The last pinion before a servo's output; no other pinion in the train carries as much. It turns on a fixed pin together with the wheel that drives it. Datum: its underside, where it rests on another gear, z up.

- Pin: 1.5 mm h6, hardened. A bush face above at z = 7.6 takes the thrust; end play 0.15 mm.
- Output wheel: 31 teeth, module 0.4, 25°, shift −0.4, centre distance 8.8 mm, z 0 to 3.65. The pinion is lowered into it.
- Driving wheel, fixed on the pinion: 3.3 mm thick, must stay above z = 3.9 and clear of the bush.
- A turning bell, 6.8 mm in diameter, stands 6.75 mm away.
- 0.31 N m at stall, 270 rpm, greased. Reduction about 2.4:1.
- 50,000 a year.

At 0.31 N m the teeth see up to 0.31 / 2.6 mm = 119 N, before friction takes its share, so this is hardened 42CrMo4, turned, reamed and hobbed. Thirteen teeth give 2.38:1. With +0.4 shift against the wheel's −0.4 they fit the 8.8 mm centres, and the 6.32 mm tips pass the bell with 0.19 to spare.

The length of 7.45 mm leaves the 0.15 end play. The lower 3.95 has full teeth and overlaps the output wheel by 0.3. The upper 3.5 is turned down to 5.7 mm as a toothed seat for the driving wheel, so the teeth themselves carry the torque across. That seat stands 0.2 proud of the wheel, and steel, not the wheel's face, runs on the bush.

The lower tooth ends are chamfered, because the pinion slides down into the output wheel. The 1.525 bore runs 0.025 free on the pin.

The part in CadQuery (millimetres):

```python
"""Third pinion."""

import math
import cadquery as cq

HUB_Z = 26
END_PLAY = 0.15  # of every gear
module, teeth, pressure_angle, shift, backlash = 0.4, 13, 25, 0.4, 0
tip_d = module * (teeth + 2 + 2 * shift)
root_d = module * (teeth - 2.5 + 2 * shift)

MIDDLE_PIN_D = 1.5
RUN_FIT = 0.025
FIRST_Z = 16.2
FIRST_L = 2.2
THIRD_Z = FIRST_Z + FIRST_L
THIRD_STUB_L = 3.5
THIRD_L = HUB_Z - END_PLAY - THIRD_Z
COARSE_STUB = 5.7
TOOTH_LEAD, TOOTH_LEAD_L = 0.12, 0.25  # chamfer on the end of a pinion that slides into mesh


def polar(r, angle):
    return r * math.cos(angle), r * math.sin(angle)


def tooth_outline():
    """Involute teeth with one on +x."""
    pressure = math.radians(pressure_angle)
    pitch_r = module * teeth / 2
    base, root, tip = pitch_r * math.cos(pressure), root_d / 2, tip_d / 2
    foot = max(base, root + 0.3 * module)
    thickness = module * (math.pi / 2 + 2 * shift * math.tan(pressure)) - backlash

    def half(r):
        roll = math.acos(min(base / r, 1))
        return thickness / (2 * pitch_r) + math.tan(pressure) - pressure - math.tan(roll) + roll

    step, middle = 2 * math.pi / teeth, (foot + tip) / 2
    gap = step / 2 - half(foot)
    outline = cq.Workplane("XY").moveTo(*polar(foot, -half(foot)))
    for at in (k * step for k in range(teeth)):
        floor = [polar(root, at + step / 2 + side * gap * 0.3) for side in (-1, 1)]
        knees = [polar(root + (foot - root) * 0.3, at + step / 2 + side * gap * 0.82) for side in (-1, 1)]
        outline = (
            outline.threePointArc(polar(middle, at - half(middle)), polar(tip, at - half(tip)))
            .threePointArc(polar(tip, at), polar(tip, at + half(tip)))
            .threePointArc(polar(middle, at + half(middle)), polar(foot, at + half(foot)))
            .threePointArc(knees[0], floor[0])
            .threePointArc(polar(root, at + step / 2), floor[1])
            .threePointArc(knees[1], polar(foot, at + step - half(foot)))
        )
    return outline.close()


length = THIRD_L
bore = MIDDLE_PIN_D + RUN_FIT
stub = COARSE_STUB
stub_from = THIRD_L - THIRD_STUB_L
tip = tip_d / 2

around_stub = (
    cq.Workplane("XY", origin=(0, 0, stub_from))
    .circle(tip_d)
    .circle(stub / 2)
    .extrude(THIRD_STUB_L)
)
lead = (
    cq.Workplane("XZ")
    .polyline([(tip - TOOTH_LEAD, 0), (tip + TOOTH_LEAD, 0), (tip + TOOTH_LEAD, 2 * TOOTH_LEAD_L)])
    .close()
    .revolve(360, (0, 0, 0), (0, 1, 0))
)

result = (
    tooth_outline()
    .extrude(length)
    .cut(around_stub)
    .cut(lead)
    .faces(">Z")
    .workplane(origin=(0, 0, length))
    .hole(bore)
)
```
